- The tray closes the underside of a drone's keel and carries the battery on one side and a payload on the other.
- Datum: tray top, on the axis of a vertical rod.
- Keel: 19.05 mm wide along x, with M2 threads at x ±24 and ±31, y 0.
- Drive housing on top: M2 threads at x -17.2 and 5.7, y ±5.2.
- A guide sleeve, 6.02 mm outside, is pressed in at the datum and must stay square.
- Battery: 69 x 25 mm footprint centred at (12, 25), 3 mm from the keel's wall. Payload: 0.3 kg, 60 x 30 mm, on the -y side. Both are held by 10 mm straps.
- Moving link rods pass 48 mm from the centre along y.
- A hard landing, about 24 g, makes the payload press with 70 N. The rod pushes the housing up with 300 N.
- Quantity: two a year, used in a dry hall.

A flat plate does everything here, so I laser it from 2.66 mm aluminium 6061-T6 and finish the holes afterwards. At 70 x 89 mm, its edges stay 3.5 mm or more inside the path of the link rods.

- **Strap slots:** six of 12.7 x 19 mm, three on each side, save weight. The battery's straps pass through two of them; the payload's run lengthwise round the tray's ends.
- **Slits:** the battery stands close to the keel, so its straps come up through two slits 2.8 mm wide, 12 mm from the centre.
- **Guide:** a 6 mm H7 hole grips the sleeve over the full thickness.
- **Screws:** eight 2.4 mm holes. Those for the housing lie about 2 mm inside the keel's inner walls, so the 300 N hardly bends the plate.

The slots leave 31.9 mm of width. With the payload's 70 N spread over its wing, that section sees about 15 MPa.

The part in FreeCAD (millimetres):

```python
"""Tray. z = 0 is its underside; the brief's datum, the tray's top, is at z = PLATE."""

import FreeCAD as App
import Part
from FreeCAD import Vector

PLATE = 2.66
M2_CLEAR = 2.4
TRAY_SCREWS = [(x, 0) for x in (-31, -24, 24, 31)]
TRAY_L, TRAY_W, TRAY_R = 70, 89, 4
STRAP_PITCH, STRAP_Y, STRAP_W, STRAP_L, STRAP_R = 20.3, 30, 12.7, 19, 3
SLIT_Y, SLIT_W = 12, 2.8  # for the pack's straps, next to the keel's far wall
PACK_STRAPS = (0, STRAP_PITCH)
DRIVE_FRONT, DRIVE_REAR, DRIVE_W = -19.2, 7.7, 14.4
DRIVE_SCREWS = [(x, y) for x in (DRIVE_FRONT + 2, DRIVE_REAR - 2) for y in (2 - DRIVE_W / 2, DRIVE_W / 2 - 2)]
GUIDE_SEAT = 6


def rounded_plate(x, y, length, width, radius):
    box = Part.makeBox(length, width, PLATE, Vector(x - length / 2, y - width / 2, 0))
    return box.makeFillet(radius, [e for e in box.Edges if e.BoundBox.ZLength > PLATE / 2])


def slot(x, y, length, width):
    r = width / 2
    h = length / 2 - r
    a, b = Vector(x - h, y - r, 0), Vector(x + h, y - r, 0)
    c, d = Vector(x + h, y + r, 0), Vector(x - h, y + r, 0)
    wire = Part.Wire([
        Part.LineSegment(a, b).toShape(),
        Part.Arc(b, Vector(x + h + r, y, 0), c).toShape(),
        Part.LineSegment(c, d).toShape(),
        Part.Arc(d, Vector(x - h - r, y, 0), a).toShape(),
    ])
    return Part.Face(wire).extrude(Vector(0, 0, PLATE))


tray = rounded_plate(0, 0, TRAY_L, TRAY_W, TRAY_R)
cuts = [
    rounded_plate(x, y, STRAP_W, STRAP_L, STRAP_R)
    for x in (-STRAP_PITCH, 0, STRAP_PITCH)
    for y in (-STRAP_Y, STRAP_Y)
]
cuts += [slot(x, SLIT_Y, STRAP_W, SLIT_W) for x in PACK_STRAPS]
cuts.append(Part.makeCylinder(GUIDE_SEAT / 2, PLATE))  # H7
cuts += [Part.makeCylinder(M2_CLEAR / 2, PLATE, Vector(x, y, 0)) for x, y in DRIVE_SCREWS + TRAY_SCREWS]

result = tray.cut(cuts)
Part.show(result)
```
